Under each motor of a multicopter sits its speed controller, in a plastic cup. I want the cup's bottom closed by a part that also carries the controller and takes away its heat: 900 a year.

Take the motor's axis as datum, with x outward along the arm. The cup's opening is 80.4 mm across and 1.5 mm deep, with a narrow ledge behind it, inside radius 38.3. Four metal pillars, tapped M3, end level with that ledge at x = ±28, y = ±21.

The controller is 39 mm along x by 67 mm, weighs 74 g, and sits centrally on a 0.5 mm adhesive thermal pad. It carries about 9 A in the hover and 30 A at peak. A position lamp with a 6 mm stem goes below, at x = 24.

The arm rises outward by 3 degrees, and rain that enters the cup must leave it. The rotor's wash passes over the outside. Technicians remove this part to reach the controller.

Heat decides the material. Plastic would shut the controller in, while aluminium spreads its heat and gives it to the rotor's wash outside. A flat disc of 6061, 80 mm across and 1.5 mm thick, fills the recess flush with 0.2 mm of play all round.

Four 3.4 mm holes sit over the pillars, so the screws clamp metal on metal and the plastic ledge carries no preload. Undoing them brings the disc down with the controller on it.

The lamp's stem has a 6.2 mm hole at x = 24, beyond the controller's edge at 19.5. The arm rises outward, so water gathers on the side toward the body, and the 3 mm drain is there, at x = -32.

Every feature is a cut through flat sheet, so the laser makes the part whole. It is then tumbled to take off the burrs, which would hold the disc off the pillars and cut the technicians' fingers, and anodised against the rain.

The part in CadQuery (millimetres):

```python
"""Cup cover."""

import cadquery as cq

M3_CLEAR = 3.4
PANEL_PLAY = 0.2
COLUMN_X = 28
COLUMN_Y = 21
COVER_R, COVER_T, DRAIN_D, DRAIN_X = 40, 1.5, 3, -32
NAV_X = 24
NAV_STEM = 6


def corners(x, y):
    return [(x, y), (-x, y), (-x, -y), (x, -y)]


COLUMNS = corners(COLUMN_X, COLUMN_Y)

cover = (
    cq.Workplane("XY")
    .circle(COVER_R)
    .pushPoints(COLUMNS)
    .circle(M3_CLEAR / 2)
    .pushPoints([(NAV_X, 0)])
    .circle((NAV_STEM + PANEL_PLAY) / 2)
    .pushPoints([(DRAIN_X, 0)])
    .circle(DRAIN_D / 2)  # drain
    .extrude(COVER_T)
)

result = cover
```
